A lens has a manual focus ring that turns endlessly and drives nothing: electronics count its movement. Design the ring under the rubber grip.

Measure z forward from the camera flange and radii from the axis. The ring turns round a fixed seat of radius 29.4, between a sleeve edge at z 19.3 and a shoulder at z 27.1. A felt strip on the seat, z 23.5 to 25.5, stands to radius 29.8 and should be lightly squeezed for drag.

Two reflective sensors look outward from radius 28.7 at z 19.6 to 21.4. They are spaced for 60 marks a turn, and need strong contrast. The grip is black rubber with a 61.0 mm bore, and wants about 1% stretch to hold. Finger pressure is the only load. We build 30,000 lenses a year, one ring in each.

White acetal slides well on felt and reflects light, so the ring can be its own encoder. Sixty slots, each 1.55 mm wide, go right through the wall at the rear edge. The sensors see white teeth alternating with the black rubber behind the slots, and no printed scale is needed.

The bore radius is 29.62 mm at the comb, which clears the seat by 0.22 mm. Over the felt, where draft opens the bore slightly, the squeeze is about 0.15 mm. The outside is 61.6 mm across and stretches the grip by 1%. Each end has 0.15 mm of clearance.

The ring is moulded in one shot, parted at the root of the comb at z 21.8. The wall drafts by 0.05 mm ahead of that line. A flat 0.25 mm deep on the outside takes the gate's vestige, which must be trimmed to that depth to lie under the grip.

The part in FreeCAD (millimetres):

```python
"""Focus ring."""

import FreeCAD as App
import Part
from FreeCAD import Vector

FOCUS_Z = 19.3
BAND_Z = 27.1
ENCODER_TEETH = 60
FOCUS_RING_R = (29.62, 30.8)
COMB_Z = 21.8
RING_FLAT = 30.55

AXIS = Vector(0, 0, 1)


def section(*points):
    """Half a section through the axis, to revolve."""
    corners = [Vector(r, 0, z) for r, z in points]
    return Part.Face(Part.makePolygon(corners + corners[:1]))


inner, outer = FOCUS_RING_R
ring = section(
    (inner, FOCUS_Z + 0.15),
    (outer, FOCUS_Z + 0.15),
    (outer, COMB_Z),
    (outer - 0.05, BAND_Z - 0.15),
    (inner + 0.05, BAND_Z - 0.15),
    (inner, COMB_Z),
).revolve(Vector(0, 0, 0), AXIS, 360)

# the comb that the sensors read
gap = Part.makeBox(4, 1.55, COMB_Z - FOCUS_Z, Vector(inner - 4 / 2, -1.55 / 2, FOCUS_Z))
comb = [
    gap.rotated(Vector(0, 0, 0), AXIS, i * 360 / ENCODER_TEETH)
    for i in range(ENCODER_TEETH)
]
ring = ring.cut(comb)

# room for the gate's vestige
flat = Part.makeBox(1, 2 * outer, BAND_Z, Vector(RING_FLAT, -outer, 0))
ring = ring.cut(flat)

result = ring
Part.show(result)
```
